A small front door on a laboratory instrument pulls straight off for changing a lamp. Magnets hold it shut, but something behind it has to carry its weight. Measure from the door's lower edge and its inner face.

- The door is flat ABS, 4 mm thick, and weighs about 2 N with its grip.
- A steel frame 1 mm thick lies against the inner face. Its window is 300 mm wide, centred on the door, with corners of R6; the sill is 20 mm up.
- The door must hang on that sill.
- The user pushes the door in without seeing the sill, and may hold it up to 3 mm too low.
- 20 mm of depth is free behind the door.
- No screw may show on the front.
- 200 a year.

The weight is only 2 N; finding the sill blind is the real task. A plain strip behind the door does both. I make it of ABS, like the door, so it can be bonded and nothing shows in front. It is sawn to length from bevelled strip, with no other work.

The section is 8 mm deep and 6 mm high. Its underside is flat for the first 2 mm, which covers the 1 mm sill with 1 mm to spare. From there it rises 4 mm over the remaining 6 mm, which leaves a rear face 2 mm high. A door held up to 3 mm too low therefore meets the sill on the slope, with 1 mm in hand, and climbs into place. With a rise of only 3 mm, the slope's tip would be just level with the sill on a door held the full 3 mm too low, and a burr would be enough for the blunt rear face to butt against it.

The strip is 280 mm long. Between its R6 corners the sill is straight for 288 mm, so the ends stay off the corners when the door is centred, and a long ledge keeps the door level.

The model, in CadQuery:

```python
"""Door ledge. Carries the door on the sill of its frame; its bevel leads it in.
x = 0 is the door's middle, y = 0 its inner face, and z = 0 the sill, 20 above the door's lower edge."""

import cadquery as cq

LEDGE_L = 280
LEDGE = [(0, 0), (2, 0), (8, 4), (8, 6), (0, 6)]  # the slope catches a door held 3 too low, with 1 to spare

result = cq.Workplane("YZ").polyline(LEDGE).close().extrude(LEDGE_L / 2, both=True)
```
